- Job: a disposable tip that holds 200 µL under a hand pipette.
- Datum: mouth plane, on the axis.
- Pipette nozzle: end 4.75 mm across, 7 mm below the datum, widening 0.07 mm on diameter per mm upwards. It must seal at a push of 50 N or less.
- Ejector sleeve: bore up to 6.5 mm, pressing down on the datum plane.
- Rack: 5.8 mm holes at 9 mm pitch, 42 mm free below. It carries the 50 N push.
- Sample: at least 5 mm below the nozzle; 10, 50, 100 and 200 µL readable by eye.
- Point: at most 1 mm outside, passage at least 0.3 mm.
- Whole tip: at most 60 mm long and 0.30 g.
- Exposure: water, ethanol, bleach, 121 °C autoclave.
- Output: 100 million a year, from tools opening along one axis, with no second operation.

Sealing at a modest push decides the socket. Two rounded rings, 4.4 and 5.1 mm down, press 0.08 mm on the nozzle's diameter while the wall around them stands clear. I estimate 32 N to mount; gripping along the full 7 mm would take over 100 N.

Translucent medical polypropylene survives the autoclave and lets the rings stretch off the core. Injection moulding suits the volume, so every outside step faces the point.

Six ribs, 6.8 mm across at the shoulder, reach 0.5 mm over the rack hole's edge. Centred, their 2.07 mm² carries 50 N at 24 MPa; off centre the ends may bruise. A solid collar that wide would break the mass limit.

The bore follows from the volumes: 1.91, 2.45, 2.99 and 4.05 mm at the four levels. Three small steps and the shoulder mark them. The shoulder lies 15.3 mm down, leaving 8.3 mm of air. A flat 7.45 mm rim takes the sleeve.

The model, in CadQuery:

```python
"""Tip. Heights run from the point (z = 0) up to the mouth, the brief's datum, at z = LENGTH; depths run down from the mouth."""

from math import pi, sqrt
import cadquery as cq

LENGTH = 53.4
SHOULDER = 38.1  # sits on the tray; the 200 uL level, which has no step of its own
RIM_D = 7.45
RIM_H = 0.5
RIM_R = 0.15
NECK_DEPTH = 1.1  # where the rim's underside meets the collar
NECK_R = 0.8  # blends the flare, outside and inside
COLLAR_TOP_D = 6.0
COLLAR_FOOT_D = 5.3
SHOULDER_R = 0.15
RIBS = 6
RIB_FOOT_D, RIB_FOOT_W = 6.8, 0.7
RIB_DRAFT = 0.3  # polished, and shrinking away from the cavity
RIB_R = 0.15
RIB_ROOT_R = 0.12
CONE_D = 4.76
END_D = 0.83
MARKS = {10: (8.6, 2.5), 50: (19.3, 3.3), 100: (27.9, 3.95)}  # uL: height, diameter above the step
MARK_STEP = 0.05
NOZZLE_D = 4.75  # at its end
TAPER = 0.07  # of nozzle and socket, on the diameter
SEAT_DEPTH = 7  # a universal socket has no stop: the push sets the depth
SOCKET_DEPTH = 11.5
MOUTH_D = 6.3
FLARE_DEPTH = 0.8
THROAT_D = 5.5  # relieves the wall down to the seat, so that steeper nozzles reach the rings too
RING_DEPTHS = (4.4, 5.1)
RING_W = 0.5
RING_ROOT_R = 0.2  # lets the rings ride off the core
RING_PRESS = 0.08  # on the diameter of the seated nozzle
FULL = 200  # uL at the shoulder
ORIFICE_D = 0.4
LAND = 0.25


def nozzle(depth, press=0):
    """Radius and height of the seated nozzle's cone at a depth, less a press."""
    return (NOZZLE_D + TAPER * (SEAT_DEPTH - depth) - press) / 2, LENGTH - depth


def relief(depth):
    """Radius and height of the wall between throat and seat."""
    share = (depth - FLARE_DEPTH) / (SEAT_DEPTH - FLARE_DEPTH)
    return (THROAT_D + share * (NOZZLE_D - THROAT_D)) / 2, LENGTH - depth


def sample_wall():
    """Radius and height of the bore at the land and at each level: a cone adds the volume between two."""
    wall, held = [(ORIFICE_D / 2, LAND)], pi * (ORIFICE_D / 2) ** 2 * LAND
    for volume, (level, _) in {**MARKS, FULL: (SHOULDER, CONE_D)}.items():
        r, z = wall[-1]
        wall.append((sqrt(3 * (volume - held) / (pi * (level - z)) - 3 * r ** 2 / 4) - r / 2, level))
        held = volume
    return wall


def corner(point):
    """Selects the corner of a sketch at a radius and height."""
    return cq.selectors.NearestToPointSelector((*point, 0))


def make_bore():
    """The passage from orifice to mouth, with the two sealing rings."""
    outline = cq.Sketch().segment((0, 0), (ORIFICE_D / 2, 0))
    for point in [*sample_wall(), nozzle(SOCKET_DEPTH), nozzle(SEAT_DEPTH)]:
        outline = outline.segment(point)
    for depth in reversed(RING_DEPTHS):
        below, above = relief(depth + RING_W / 2), relief(depth - RING_W / 2)
        outline = outline.segment(below).arc(nozzle(depth, RING_PRESS), above)
    for point in [relief(FLARE_DEPTH), (MOUTH_D / 2, LENGTH), (0, LENGTH)]:
        outline = outline.segment(point)
    outline = outline.close().assemble()

    outline = outline.vertices(corner(relief(FLARE_DEPTH))).fillet(NECK_R).reset()
    roots = [relief(depth + side * RING_W / 2) for depth in RING_DEPTHS for side in (-1, 1)]
    for root in roots:
        outline = outline.vertices(corner(root)).fillet(RING_ROOT_R).reset()
    return cq.Workplane("XZ").placeSketch(outline).revolve(360, (0, 0), (0, 1))


def touches(shell, edge):
    """Whether the middle of an edge lies on a shell."""
    middle = cq.Vertex.makeVertex(*edge.positionAt(0.5).toTuple())
    return shell.distance(middle) < 1e-3


bore = make_bore()

# Point, graduated cone, collar and rim
steps = [(r, z) for z, d in MARKS.values() for r in (d / 2 - MARK_STEP, d / 2)]
root, neck = (CONE_D / 2, SHOULDER), (COLLAR_TOP_D / 2, LENGTH - NECK_DEPTH)
outline = (
    cq.Sketch()
    .polygon([(0, 0), (END_D / 2, 0), *steps, root, (COLLAR_FOOT_D / 2, SHOULDER), neck,
              (RIM_D / 2, LENGTH - RIM_H), (RIM_D / 2, LENGTH), (0, LENGTH), (0, 0)])
    .vertices(">X").fillet(RIM_R).reset()
    .vertices(corner(neck)).fillet(NECK_R).reset()
    .vertices(corner(root)).fillet(SHOULDER_R).reset()
)
tip = cq.Workplane("XZ").placeSketch(outline).revolve(360, (0, 0), (0, 1))

# Ribs: three crossed blades, drafted toward the shoulder
for blade in range(RIBS // 2):
    foot = cq.Sketch().rect(RIB_FOOT_W, RIB_FOOT_D, blade * 360 / RIBS).vertices().fillet(RIB_R).reset()
    rib = (
        cq.Workplane("XY", origin=(0, 0, SHOULDER))
        .placeSketch(foot)
        .extrude(LENGTH - RIM_H - SHOULDER, taper=-RIB_DRAFT)
    )
    core_skin, rib_skin = tip.shells().val(), rib.shells().val()
    tip = tip.union(rib)
    tip = (
        tip.edges()
        .filter(lambda e: e.Center().z > SHOULDER + RIB_R and touches(core_skin, e) and touches(rib_skin, e))
        .fillet(RIB_ROOT_R)
    )

result = tip.cut(bore)
```
